The underside of a robot's foot needs a removable lid over its wiring. From the deck up, the foot has a recess 99 mm across and 3.5 mm deep, with six M3 threads, 6 mm deep, on an 88 mm circle, and a 78 x 1.5 mm O-ring in its ceiling that stands 0.35 mm out of its groove. The lid carries no load but the O-ring's push, must keep out splashes and dust, and may not touch the deck; 2,500 are needed a year.

A flat disc does everything asked here, so it is laser cut from 5052-H32 sheet, which needs no coating indoors; tumbling takes off the burr.

The disc is 98 mm across, 0.5 mm clear of the recess all round. At 3 mm thick it stays 0.5 mm above the deck, so the foot and not the lid rests there. The thickness also lets the M3 heads sink fully: the countersink is about 1.8 mm deep and leaves 1.2 mm of metal above it.

Six screws at 60° press the disc on the O-ring. They stand outside it, so their holes need no seal of their own. An M3x8 screw then has 5 mm of thread in the foot. The holes are drilled and countersunk in a jig after cutting.

The model, in CadQuery:

```python
"""Foot plate. Its underside, where the countersinks open, is at z = 0, which is 0.5 mm above the deck."""

import cadquery as cq

FOOT_PLATE_R = 49
FOOT_PLATE_T = 3
FOOT_PLATE_SCREW_R = 44

# The seat of an ISO 10642 screw
d = 3
head, r = 1.12 * d, d / 2 + 0.1

plate = (
    cq.Workplane("XY")
    .circle(FOOT_PLATE_R)
    .extrude(FOOT_PLATE_T)
    .faces("<Z")
    .workplane(origin=(0, 0, 0))
    .polarArray(FOOT_PLATE_SCREW_R, 0, 360, 6)
    .cskHole(2 * r, 2 * head, 90)
)

result = plate
```
